Needed: 120,000 wheel bodies a year for a classroom robot car, pushed onto the shaft by a student's hand. All distances are inboard from the wheel's middle plane. The plastic shaft is 5.4 mm round and 3.7 mm across two flats; its tip lies at 10.3 mm and the flats run back 7.8 mm. The gearbox face is at 19.1 mm, and screw heads reach out to 13.7 mm at about 22 mm from the axis. A rubber tyre, 65 mm in diameter and 27 mm wide, grips the body with two beads of 45.6 mm inner diameter, 21.8 mm over their outer faces. The wheel bears 5 N, a sideways scrub of 2.3 N at the floor and 0.1 N m when the motor stalls.

The shaft ends well inboard of the wheel's middle, so the hub reaches out to meet it: it stands 5.5 mm proud of the rim and stops 1.1 mm from the gearbox. Its socket is 7.7 mm deep and takes nearly all of the flats.

ABS is moulded with draft, and a drafted socket alone would grip only at its inner end. Four small ribs, 0.1 mm tight across the flats, hold along the length. At stall two of them bear 100 N mm / 2.4 mm = 42 N each before the flats share it.

The barrel is 47.4 mm in diameter and stretches the beads by 4%. Lips of 51.4 mm hold them in. The rim is 25 mm wide and clears the screw heads by 1.2 mm.

Five spokes lie near the outer face, each backed by a 1.2 mm rib that deepens toward the barrel. Two mould slides form the tyre's channel.

The model, in CadQuery:

```python
"""Rim. z = 0 is its inboard face, 12.5 mm inboard of the wheel's middle plane; z runs outboard."""

import math
import cadquery as cq

DRAFT = 0.6
SLOPE = math.tan(math.radians(DRAFT))
RIB_GRIP = 0.1
LEAD_IN = 0.3
EDGE_R = 0.5
CASE_DEPTH, COVER_DEPTH = 10.3, 8.7
SHAFT_D = 5.4
SHAFT_AF = 3.7
SHAFT_OUT = 8.8
SOCKET = (SHAFT_D - 0.02, SHAFT_AF + 0.1)  # at its inner end, which centres the shaft's tip; the rest of it is clear but for the ribs
CRUSH_R, CRUSH_PITCH, CRUSH_RAMP = 0.3, 2.4, 0.6  # ribs that grip the flats
RIM_W = 25
TRACK = 135
LIP_R, LIP_T, BARREL_R, BACK_BORE_R, FRONT_BORE_R, LEDGE_R = 25.7, 1.4, 23.7, 22.3, 21.7, 19.9
SPOKES, SPOKE_Z, LEDGE_Z, SPOKE_ROOT, SPOKE_TIP, VALLEY_R = 5, (21.5, 24), 22.7, 12.2, 5.6, 4
DISH_R, DISH_Z, DISH_WALL, DISH_BLEND, CAP_RADIUS, CAP_Z = (7.4, 8.4), 20, 1.7, 0.8, 5, 23
PIPS, PIP_R, PIP_D, PIP_H = 4, 6.2, 1.4, 1.2
DIMPLE_R, DIMPLE_D, DIMPLE_DEPTH = 15, 1.5, 0.4
HUB_D, HUB_OUT, HUB_CORE, RIB_T, RIB_Z = 9, 5.5, (4.4, 3.3), 1.2, 11.5
SEAM_Y = 38.1
SHAFT_Z = (-COVER_DEPTH - SHAFT_OUT, CASE_DEPTH + SHAFT_OUT)
RIM_Z = (TRACK - RIM_W) / 2 - SEAM_Y


def double_flat(plane, diameter, across):
    r, y = diameter / 2, across / 2
    x = math.sqrt(r**2 - y**2)
    return (
        plane.moveTo(-x, -y)
        .lineTo(x, -y)
        .threePointArc((r, 0), (x, y))
        .lineTo(-x, y)
        .threePointArc((-r, 0), (-x, -y))
        .close()
    )


def shaft_socket(end, depth):
    """The room for the TT gearmotor shaft, which comes in from below; its round and its flats have draft."""
    mouth = end - depth
    cone = cq.Solid.makeCone(SOCKET[0] / 2 + depth * SLOPE, SOCKET[0] / 2, depth, pnt=cq.Vector(0, 0, mouth))
    return (
        cq.Workplane("XY", origin=(0, 0, mouth))
        .rect(2 * SHAFT_D, SOCKET[1] + 2 * depth * SLOPE)
        .extrude(depth, taper=DRAFT)
        .intersect(cq.Workplane(obj=cone))
    )


def crush_ribs(mouth, end):
    """Two ribs on each flat of a socket, ramped toward its mouth."""
    tip = mouth + LEAD_IN
    rib = (
        cq.Workplane("XZ")
        .polyline([(0, tip), (CRUSH_R / 6, tip), (CRUSH_R, tip + CRUSH_RAMP), (CRUSH_R, end), (0, end)])
        .close()
        .revolve(360, (0, 0, 0), (0, 1, 0))
        .val()
    )
    return (
        cq.Workplane("XY")
        .rarray(CRUSH_PITCH, SHAFT_AF - RIB_GRIP + 2 * CRUSH_R, 2, 2)
        .eachpoint(lambda loc: rib.moved(loc), True)
    )


dish_back = DISH_Z - DISH_WALL
socket = SHAFT_Z[1] - RIM_Z
valley, mid_wall = SPOKE_ROOT / 2 / math.tan(math.pi / SPOKES), (BACK_BORE_R + BARREL_R) / 2

# Barrel, with a lip at each side and a ledge behind the front one
barrel = (
    cq.Sketch()
    .polygon([
        (BACK_BORE_R, 0), (LIP_R, 0), (LIP_R, LIP_T), (BARREL_R, LIP_T + 0.2),
        (BARREL_R, RIM_W - LIP_T - 0.2), (LIP_R, RIM_W - LIP_T), (LIP_R, RIM_W), (FRONT_BORE_R + 0.2, RIM_W),
        (FRONT_BORE_R, LEDGE_Z), (LEDGE_R + 0.1, LEDGE_Z), (LEDGE_R, SPOKE_Z[0]),
        (BACK_BORE_R - SPOKE_Z[0] * SLOPE, SPOKE_Z[0]), (BACK_BORE_R, 0),
    ])
    .vertices("<Y or >Y")
    .fillet(LIP_T / 2)
    .reset()
)
rim = cq.Workplane("XZ").placeSketch(barrel).revolve(360, (0, 0, 0), (0, 1, 0))

# Star
outline = []
for i in range(SPOKES):
    c, s = math.cos(2 * math.pi * i / SPOKES), math.sin(2 * math.pi * i / SPOKES)
    for x, y in ((valley, -SPOKE_ROOT / 2), (mid_wall, -SPOKE_TIP / 2), (mid_wall, SPOKE_TIP / 2)):
        outline.append((x * c - y * s, x * s + y * c))
star = (
    cq.Workplane("XY", origin=(0, 0, SPOKE_Z[0]))
    .polyline(outline)
    .close()
    .extrude(SPOKE_Z[1] - SPOKE_Z[0])
    .edges("|Z")
    .filter(lambda edge: math.hypot(edge.Center().x, edge.Center().y) < LEDGE_R)
    .fillet(VALLEY_R)
    .faces(">Z")
    .edges()
    .filter(lambda edge: math.hypot(edge.Center().x, edge.Center().y) < LEDGE_R)
    .fillet(EDGE_R)
)
rim = rim.union(star)

# A rib behind each spoke, rising toward the barrel
below_rib = (
    cq.Workplane("XZ")
    .polyline([(DISH_R[1], dish_back), (BACK_BORE_R, RIB_Z), (DISH_R[1], RIB_Z)])
    .close()
    .extrude(RIB_T, both=True)
)
rib = (
    cq.Workplane("XY", origin=(DISH_R[1], 0, SPOKE_Z[0]))
    .rect(mid_wall - DISH_R[1], RIB_T, centered=(False, True))
    .extrude(RIB_Z - SPOKE_Z[0], taper=DRAFT)
    .cut(below_rib)
)
for i in range(SPOKES):
    rim = rim.union(rib.rotate((0, 0, 0), (0, 0, 1), i * 360 / SPOKES))

# Dish with its cap, and the hub behind it
hub = (
    cq.Workplane("XZ")
    .polyline([
        (0, -HUB_OUT), (HUB_D / 2, -HUB_OUT), (HUB_D / 2 + (dish_back + HUB_OUT) * SLOPE, dish_back),
        (DISH_R[0] + DISH_WALL - 0.5, dish_back), (DISH_R[1] + DISH_WALL - 0.5, SPOKE_Z[0]), (0, SPOKE_Z[0]),
    ])
    .close()
    .revolve(360, (0, 0, 0), (0, 1, 0))
)
dish = (
    cq.Sketch()
    .polygon([
        (0, CAP_Z), (CAP_RADIUS - 0.3, CAP_Z), (CAP_RADIUS, DISH_Z), (DISH_R[0], DISH_Z), (DISH_R[1], SPOKE_Z[1]),
        (DISH_R[1] + DISH_WALL, SPOKE_Z[1]), (DISH_R[1] + DISH_WALL, RIM_W), (0, RIM_W), (0, CAP_Z),
    ])
    .vertices(
        cq.selectors.NearestToPointSelector((CAP_RADIUS, CAP_Z, 0))
        + cq.selectors.NearestToPointSelector((DISH_R[1], SPOKE_Z[1], 0))
    )
    .fillet(DISH_BLEND)
    .reset()
)
rim = rim.union(hub).cut(cq.Workplane("XZ").placeSketch(dish).revolve(360, (0, 0, 0), (0, 1, 0)))

pip = cq.Solid.makeCone(PIP_D / 2, PIP_D / 2 - 0.2, PIP_H)
rim = rim.union(
    cq.Workplane("XY", origin=(0, 0, DISH_Z))
    .polarArray(PIP_R, 0, 360, PIPS)
    .eachpoint(lambda loc: pip.moved(loc), True)
)
dimple = cq.Solid.makeCone(DIMPLE_D / 2 - 0.2, DIMPLE_D / 2, DIMPLE_DEPTH)
rim = rim.cut(
    cq.Workplane("XY", origin=(0, 0, SPOKE_Z[1] - DIMPLE_DEPTH))
    .polarArray(DIMPLE_R, 0, 360, SPOKES)
    .eachpoint(lambda loc: dimple.moved(loc), True)
)

# Socket for the TT gearmotor shaft, which stops on the step of the cored hole behind it
rim = rim.cut(shaft_socket(socket, HUB_OUT + socket)).faces("<Z").edges().chamfer(LEAD_IN)
rim = rim.union(crush_ribs(-HUB_OUT, socket))
core = double_flat(cq.Workplane("XY", origin=(0, 0, socket)), *HUB_CORE).extrude(CAP_Z - DISH_WALL - socket, taper=DRAFT)
rim = rim.cut(core)

result = rim
```
